Two ball bearings carry the driven wheel of a power chair, and something must keep their inner rings apart on the shaft.

- Shaft: 17 mm.
- Bearings: 6003, 10 mm wide, inner ring 22.8 mm across its land. Measured along the shaft from the inboard bearing's inboard face, they fill 0 to 10 mm and 20 to 30 mm.
- A separate ring of 30 mm bore holds the outer rings apart by the same distance.
- The wheel nut clamps the inner rings and this part together with about 15 kN.
- It turns with the shaft, behind a seal.
- Needed: 600 a year.

The wheel nut's whole clamp passes through this ring, so it must not creep or shorten. That rules out plastic and points to steel. With 22 mm outside, 17.1 mm bore and 0.3 mm chamfers, the end faces have 130 mm², and 15 kN gives 115 MPa.

The length is 10 mm, equal to the outer ring's spacer. If this one were shorter, tightening the nut would load the balls against each other.

The outside stays below the inner ring's 22.8 mm land, so it touches nothing that stands still. The bore clears the shaft by 0.1 mm, because the bearings do the locating. A plain ring like this is turned and parted off from free-cutting bar, then zinc plated.

The model, in CadQuery:

```python
"""Shaft inner spacer. z runs outboard from its inboard end, which lies 10 mm from the inboard bearing's inboard face."""

import cadquery as cq

BEARING = {608: (8, 22, 7, 12.5), 6001: (12, 28, 8, 17.1), 6003: (17, 35, 10, 22.8), 3201: (12, 32, 15.9, 18.4)}  # bore, outside, width, inner ring
GEARBOX_L = 30
NOSE_SHOULDER = 45

outside = 22
bore = 17.1
length = NOSE_SHOULDER - GEARBOX_L / 2 - 2 * BEARING[6003][2]
edge = 0.3

result = (
    cq.Workplane("XY")
    .circle(outside / 2)
    .extrude(length)
    .edges("%CIRCLE")
    .chamfer(edge)
    .faces(">Z")
    .workplane()
    .hole(bore)
)
```
